A spring-loaded lever presses 1.75 mm filament against an 11 mm drive wheel in a printer's head. With the wheel's axis as datum, it pivots on a 5 mm sleeve 15.5 mm to the left and 15.5 mm below. It carries a ball bearing, 3 × 10 × 4 mm, on a 3 × 12 mm pin 11.4 mm left of the axis and level with it. A 5 mm spring on an M3 stem pushes it toward the wheel 31 mm above the axis, with 15 N in use and about 30 N when opened. The housing has a 12.6 mm wide pocket and a flat face 22 mm left of the axis, up to 36 mm high, where the lever rests. A fixed floor lies 21 mm below the axis. Users open the lever by hand, by 5.5 degrees, to change filament. Yearly number: 80.

The spring acts 46.5 mm above the pivot and the bearing 15.5 mm, so 15 N becomes 45 N on the filament. That ratio lets a small spring do the work.

The lever is 12 mm wide, which leaves 0.6 mm in the pocket, and the pocket's walls keep the bearing's pin from sliding out. The bearing runs in a 5 mm slot; small raised rings touch only its inner ring, so it turns freely. The stem passes through a slot 4.6 mm high, since the lever drops by up to 1.4 mm there as it swings; for the last 0.1 mm the lever rises on its sleeve, where its 5.4 mm hole has 0.4 mm of play.

Above the bearing the arm is 6 mm thick. It rises to 55 mm as a finger tab, where opening takes 30 × 46.5 / 70.5 = 20 N. Beside the stem's slot that bends the arm by 20 × 24 = 480 N mm, or 9 MPa, which nylon bears easily. The lever is free to open, and its heel meets the floor at 5.5 degrees, before the spring is crushed at its normal setting. Printing in nylon powder forms slot and rings without tooling.

The part in build123d (millimetres):

```python
"""Idler lever."""

import math
from collections import namedtuple
from build123d import *

CLEARANCE = {3: 3.4, 4: 4.5, 5: 5.5}
PRINT_PLAY = 0.4
Motor = namedtuple("Motor", "side length holes thread pilot pilot_h shaft shaft_l flat flange", defaults=(0,))
FEED_MOTOR = Motor(42, 30, 31, 3, 22, 2, 5, 20, 2)
FILAMENT_Y = 17
FEEDER_REAR = 26.5
IDLER_X, IDLER_PIN, IDLER_W = -11.4, 3, 4  # 0.9 from the wheel when empty, 2.4 with the lever pressed
LEVER_W, LEVER_FACE, LEVER_BACK, LEVER_NOSE, LEVER_HEEL, LEVER_SWING = 12, -22, -28, -8.2, -27.5, 5.5
SLEEVE_D = 5
THUMB_Z = 31
Y = Vector(0, 1, 0)
STANDING = (Align.CENTER, Align.CENTER, Align.MIN)
CUT = Mode.SUBTRACT


def outline(corners, plane=Plane.XY):
    """A sketch through corners (x, y) or (x, y, radius)."""
    with BuildSketch(plane, mode=Mode.PRIVATE) as sketch:
        Polygon(*[p[:2] for p in corners], align=None)
        for radius in sorted({p[2] for p in corners if len(p) > 2}):
            spots = [p[:2] for p in corners if p[2:] == (radius,)]
            fillet([v for v in sketch.vertices() if any(math.dist((v.X, v.Y), p) < 1e-4 for p in spots)], radius)
    return sketch.sketch


def upright(y):
    return Plane.XZ.offset(-y)


def block(x, y, z, mode=Mode.ADD):
    with Locations((sum(x) / 2, sum(y) / 2, sum(z) / 2)):
        Box(*(abs(b - a) for a, b in (x, y, z)), mode=mode)


def rod(d, start, along, length, mode=Mode.ADD):
    with Locations(Plane(start, z_dir=along)):
        Cylinder(d / 2, length, align=STANDING, mode=mode)


PIVOT = -FEED_MOTOR.holes / 2

swing = math.radians(LEVER_SWING)
heel_z = PIVOT + ((PIVOT - LEVER_HEEL) * math.sin(swing) - FEED_MOTOR.side / 2 - PIVOT) / math.cos(swing)
with BuildPart() as lever:
    extrude(outline([(LEVER_HEEL, heel_z), (-11.5, -20, 3.5), (-11.5, -8), (LEVER_NOSE, -3, 2), (LEVER_NOSE, 3, 2), (-13, 8, 3), (LEVER_FACE, 11), (LEVER_FACE, 42, 10),
                     (-24, 55, 1.5), (LEVER_BACK, 55, 1.5), (LEVER_BACK, 10, 6), (-24, 2, 6), (-24, -11, 4), (LEVER_HEEL, -15, 2)],
                    upright(FILAMENT_Y - LEVER_W / 2)), LEVER_W, Y)
    rod(11.5, (IDLER_X, FILAMENT_Y - 2.5, 0), Y, 5, CUT)
    block((IDLER_X, 0), (FILAMENT_Y - 2.5, FILAMENT_Y + 2.5), (-5.5, 5.5), CUT)
    for side in (-1, 1):
        rod(5.2, (IDLER_X, FILAMENT_Y + side * (IDLER_W + PRINT_PLAY) / 2, 0), Y * side, 1)  # bears on the inner ring of the 623 bearing
    rod(IDLER_PIN + 0.3, (IDLER_X, 0, 0), Y, FEEDER_REAR, CUT)  # the pin is captive between the feeder's walls
    rod(SLEEVE_D + PRINT_PLAY, (PIVOT, 0, PIVOT), Y, FEEDER_REAR, CUT)
    with BuildSketch(Plane.YZ.offset(LEVER_BACK)):
        with Locations((FILAMENT_Y, THUMB_Z + 0.5)):
            SlotOverall(4.6, CLEARANCE[3], rotation=90)
    extrude(amount=LEVER_FACE - LEVER_BACK, mode=CUT)

result = lever.part
```
